This part joins a drone's folding arm to its frame. We need 120,000 a year, six per aircraft.

Datum: the arm tube's axis above the hinge, x outward, z up. The frame's top is at z = -7 and ends at x = -8.6. It has pilot holes for 2.9 mm screws at (-18, ±6.5) and a 3.2 mm hole at (-26, 0), 2 deep.

The arm's root is 20 wide, 23 in diameter, with a flat rear face at x = -4. It swings 90° down on a 3 x 26 spring pin at x = 0, z = -9. An 8 wide catch on it hooks a fixed 2 x 26 pin at x = -9, z = 2.6. A 5.1 mm cable bundle runs inward over the foot and must be tied down.

The rotor lifts with 9 N at x = 174. Shell openings begin at x = -8, leave 27 mm of width and reach down to z = -18. Inward of x = -23.8 a circuit board lies at z = 1; its sockets, 2.9 across, hang down to z = -3.4, the nearest at (-29.9, 2.2) or (-29.9, -2.2), depending on the arm.

Lift gives 9 N x 174 mm = 1.57 N m, so the arm should close against a solid face and leave the catch unloaded. A wall behind the root reaches 14 mm above the hinge pin and takes 112 N. The pin passes the same force to two cheeks 3.1 mm thick: 112 / (2 x 3 x 3.1) = 6 MPa, which suits glass-filled nylon.

At 120,000 a year it is injection moulded, parted at the foot. The gap between the cheeks opens upward and outward, so it needs no slide. Both pin holes lie across the pull and are drilled in one jig, which keeps hinge and catch pin in step.

Two blocks, 8.8 mm apart, hold the catch's pin close beside the hook. Below the hinge a lip ends at x = -2.55, where the folded root comes to rest. A peg and two screws fix the foot. A cable tie passes through two slots and a groove under it.

CAD program (build123d, mm):

```python
"""Hinge bracket."""

import math
from build123d import *

DRAFT = 0.7
ADD, CUT, KEEP = Mode.ADD, Mode.SUBTRACT, Mode.INTERSECT
LARGE_CLEAR = 3.3
SEAM_Z = 228
FRAME_TOP = -5
ARM_Z = 230
PIVOT_Z, HINGE_PIN, SMALL_PIN = -9, 3, 2
SLEEVE_BACK = -4
STRIKER = (-9, 2.6)
CROSS_WALL, CATCH_WAY = (-15, -13.6), 4.4  # behind the striker; half the way between its two blocks
CHEEK = 13.3
BUNDLE = 5.1
TIE_X = -16.7
TIE_FLOOR = -5.8
FOOT_Z = FRAME_TOP + SEAM_Z - ARM_Z
BRACKET_SCREWS, BRACKET_PEG = [(-18, 6.5), (-18, -6.5)], -26


def outline(points, r=0):
    """A polygon; a third number on a point, or r on all, rounds the corner."""
    flat = [p[:2] for p in points]
    if sum(a[0] * b[1] - b[0] * a[1] for a, b in zip(flat, flat[1:] + flat[:1])) < 0:
        flat.reverse()
    with BuildSketch() as s:
        Polygon(*flat, align=None)
        for p in points:
            if radius := (p[2] if len(p) > 2 else r):
                fillet(s.vertices().sort_by_distance((p[0], p[1], 0))[0], radius)
    return s.sketch


def rect(x0, x1, y0, y1, r=0):
    return outline([(x0, y0), (x1, y0), (x1, y1), (x0, y1)], r)


def prism(sketch, z0, z1, slope=DRAFT, at=Plane.XY, mode=ADD):
    """Extrudes a sketch from z0 to z1, drafted so that it narrows on the way."""
    way = at.z_dir * math.copysign(1, z1 - z0)
    solid = Solid.extrude(at.offset(z0) * sketch.faces()[0], way * abs(z1 - z0))
    if slope:
        sides = [f for f in solid.faces() if abs(f.normal_at().dot(way)) < 0.5]
        solid = solid.draft(sides, Plane(at.offset(z0).origin, z_dir=way), slope)
    add(solid, mode=mode)


def posts(places, d, z0, z1, slope=DRAFT, at=Plane.XY, mode=ADD):
    """Round bosses, or with CUT cored holes: d across at z0, narrowing toward z1."""
    way, h = at.z_dir * math.copysign(1, z1 - z0), abs(z1 - z0)
    feet = [Plane(at.from_local_coords((x, y, z0)), at.x_dir, way) for x, y in places]
    add([Solid.make_cone(d / 2, d / 2 - h * math.tan(math.radians(slope)), h, p) if slope else Solid.make_cylinder(d / 2, h, p) for p in feet], mode=mode)


def holes(places, d, z0, z1, at=Plane.XY):
    posts(places, d, z0, z1, 0, at, CUT)


FRONT = Plane.XZ  # sketches in (x, z), extruded along -y


def bracket_gap():
    """The room between a bracket's cheeks, open at the top and toward the arm."""
    with BuildPart() as gap:
        prism(rect(SLEEVE_BACK - 0.02, 9, -10.15, 10.15), -14.3, 8, -0.5)
        prism(rect(-2.55, 9, -10.1, 10.1), -19, -14.3, -0.5)
    return gap.part


def tie_groove():
    """The cable tie passes under a bridge in the foot, between two slots."""
    with BuildPart() as groove:
        prism(rect(TIE_X - 1.45, TIE_X + 1.45, -3.7, 3.7), TIE_FLOOR, FOOT_Z, -1)
    return groove.part


def bracket_moulding():
    side = [(-30.5, FOOT_Z), (-30.5, FOOT_Z + 3), (-14, 6.5, 3), (-5, 6.5, 3), (4.8, FOOT_Z), (4.6, -11.5, 3), (-2.55, -17), (-7.8, -17), (-8, FOOT_Z)]
    with BuildPart() as bracket:
        prism(rect(-30, 6, -CHEEK, CHEEK), FOOT_Z, 7, 0.5)
        prism(rect(-30, 6, -CHEEK, CHEEK), FOOT_Z, -17, 0.5)
        prism(outline(side), -15, 15, 0, FRONT, KEEP)
        add(bracket_gap(), mode=CUT)
        back, front = CROSS_WALL
        prism(rect(-32, back, -10.2, 10.2), FOOT_Z + 3, 8, -0.5, mode=CUT)
        for way in (1, -1):  # two blocks carry the striker close beside the catch
            prism(rect(back - 1, -7, *sorted((way * 6.9, way * 10.15))), FOOT_Z + 3.2, 8, -0.5, mode=CUT)
        prism(rect(front, 0, -CATCH_WAY, CATCH_WAY), FOOT_Z + 2, 8, -0.5, mode=CUT)
        prism(rect(back - 1, front + 1, 0.1 - CATCH_WAY, CATCH_WAY - 0.1), 1.5, 8, -0.5, mode=CUT)
        prism(rect(back - 1, front + 1, -2.7, 2.7), FOOT_Z + 3.2, 8, -0.5, mode=CUT)  # way for the cables
        add(tie_groove(), mode=CUT)
        for way in (1, -1):
            prism(rect(TIE_X - 1.4, TIE_X + 1.4, *sorted((way * BUNDLE / 2, way * 3.65))), TIE_FLOOR, FOOT_Z + 3, -0.5, mode=CUT)
        posts([(BRACKET_PEG, 0)], 3, FOOT_Z, FOOT_Z - 2, 3)
        holes(BRACKET_SCREWS, LARGE_CLEAR, FOOT_Z, FOOT_Z + 3)
    return bracket.part


with BuildPart() as bracket:
    add(bracket_moulding())
    holes([(0, PIVOT_Z)], HINGE_PIN, -15, 15, FRONT)
    holes([STRIKER], SMALL_PIN, -15, 15, FRONT)

result = bracket.part
```
